- Carries the inspection tools on a robot arm's flange: a discharge probe, its amplifier, a camera and a cable clamp.
- Datum: centre of the flange's face; x and y in that face, z outward, mm.
- Flange ISO 9409-1-50-4-M6: 63 across, four M6 on a 50 circle at 45°, a 6 mm pin at (25, 0).
- Probe: on a stem with a 12 mm neck at (40, 22), M5 screw from behind; its tip stands 152 above the plate.
- Amplifier: M16 neck at (76, −38), body 28 across behind the plate.
- Camera: behind the plate, M4 screws at (94, 1) and (94, 19); foot x = 85 to 106, y = −5 to 25.
- Cable clamp: behind the plate, M4 at (0, 56); foot 24 × 18.
- The probe may be pushed with 50 N in any direction.
- 50 a year, indoors.

All four tools bolt to one plane, so a flat plate is enough: 6 mm 6061-T6, laser-cut, with the pin hole reamed to fit the flange's pin. One pin leaves the plate a little play in its screw holes, so the probe's place has to be checked after a tool change.

A sideways push on the probe's tip decides the thickness: 50 N × 0.152 m = 7.6 N m. It enters through the stem's neck, 14 mm from the flange's edge, and spreads at about 45°, so 12 + 2 × 14 = 40 mm of the plate's width carries it there. That gives 40 × 6² / 6 = 240 mm³ and 32 MPa, where 6061-T6 bears 240 MPa before it yields. The plate could be thinner for strength; 6 mm keeps the probe from wagging.

The outline follows the feet. It reaches x = 106 for the camera and y = 68 for the clamp, and leaves at least 18 mm from the middle of the amplifier's neck to the edge, for its nut. Corners have radii of 8 to 22 mm, so nothing catches on a cabinet's handles. All holes but the pin's are clearance holes, and a 22 mm hole opens the middle.

The model, in build123d:

```python
"""Tool plate."""

import math
from build123d import *

CORE = {2: 1.6, 2.5: 2.05, 3: 2.5, 4: 3.3, 5: 4.2, 6: 5.0, 8: 6.8, 12: 10.2}
CLEAR = {2: 2.4, 2.5: 2.9, 3: 3.4, 4: 4.5, 5: 5.5, 6: 6.6, 8: 9.0}
TOOL_CIRCLE = 50
TOOL_PIN = 6
TOOL_T = 6
PROBE_AT = (40, 22)
AMPLIFIER_AT = (76, -38)
CAMERA_AT = (94, 10)
GUIDE_AT = (0, 56)


def polar(radius, angle, *z):
    return (radius * math.cos(math.radians(angle)), radius * math.sin(math.radians(angle)), *z)


def ring_of(circle, count, z, first=0):
    """Points on a bolt circle."""
    return [polar(circle / 2, first + 360 * k / count, z) for k in range(count)]


def outline(points, plane=Plane.XY):
    """A flat face through points (u, v) or (u, v, corner radius)."""
    with BuildSketch() as sketch:
        turning = sum(a[0] * b[1] - a[1] * b[0] for a, b in zip(points, [*points[1:], points[0]]))
        Polygon(*[p[:2] for p in (points if turning > 0 else points[::-1])], align=None)
        for u, v, *radius in points:
            if radius and radius[0]:
                fillet(sketch.vertices().sort_by_distance((u, v, 0))[0], radius[0])
    return plane * sketch.sketch


def turned(points, mode=Mode.ADD):
    """Revolves the outline (radius, z) about Z."""
    revolve(outline(points, Plane.XZ), Axis.Z, mode=mode)


def sleeve(bore, outside, z0, z1, edge=0.0, mode=Mode.ADD):
    """A plain ring or disc about Z, its edges broken."""
    a, b, e = bore / 2, outside / 2, edge
    inner = [(a + e, z1), (a, z1 - e), (a, z0 + e), (a + e, z0)] if a and e else [(a, z1), (a, z0)]
    outer = [(b - e, z0), (b, z0 + e), (b, z1 - e), (b - e, z1)] if e else [(b, z0), (b, z1)]
    turned(inner + outer, mode)


def drill(points, along, d, depth, thread=0, sink=0, bore=None, ream=False):
    """Holes from points, along a direction. thread: how deep d is tapped; sink: a countersink's diameter; bore: a counterbore's (diameter, depth)."""
    r = d / 2
    wall = [(bore[0] / 2, 0), (bore[0] / 2, bore[1]), (r, bore[1])] if bore else [(sink / 2, 0), (r, sink / 2 - r)] if sink else [(r, 0)]
    wall += [(r, thread), (CORE[d] / 2, thread), (CORE[d] / 2, depth)] if 0 < thread < depth else [(r, depth)]
    bit = Solid.revolve(outline([(0, 0), *wall, (0, depth)], Plane.XZ).face(), 360, Axis.Z)
    add([Plane(p, z_dir=along).location * bit for p in points], mode=Mode.SUBTRACT)


DOWN = (0, 0, -1)


def camera_screws(z):
    return [(CAMERA_AT[0], CAMERA_AT[1] + s * 9, z) for s in (1, -1)]


with BuildPart() as plate:
    extrude(outline([(-34, -34, 22), (48, -34, 10), (58, -56, 10), (94, -56, 12), (106, -6, 10), (106, 26, 8), (50, 42, 20), (14, 68, 8), (-14, 68, 8), (-34, 26, 20)]), TOOL_T)
    sleeve(0, 22, 0, TOOL_T, mode=Mode.SUBTRACT)
    drill(ring_of(TOOL_CIRCLE, 4, TOOL_T, 45), DOWN, CLEAR[6], TOOL_T)
    drill([(TOOL_CIRCLE / 2, 0, TOOL_T)], DOWN, TOOL_PIN, TOOL_T, ream=True)
    drill([(*AMPLIFIER_AT, TOOL_T)], DOWN, 16.2, TOOL_T)
    drill(camera_screws(TOOL_T) + [(*GUIDE_AT, TOOL_T)], DOWN, CLEAR[4], TOOL_T)
    drill([(*PROBE_AT, TOOL_T)], DOWN, CLEAR[5], TOOL_T)

result = plate.part
```
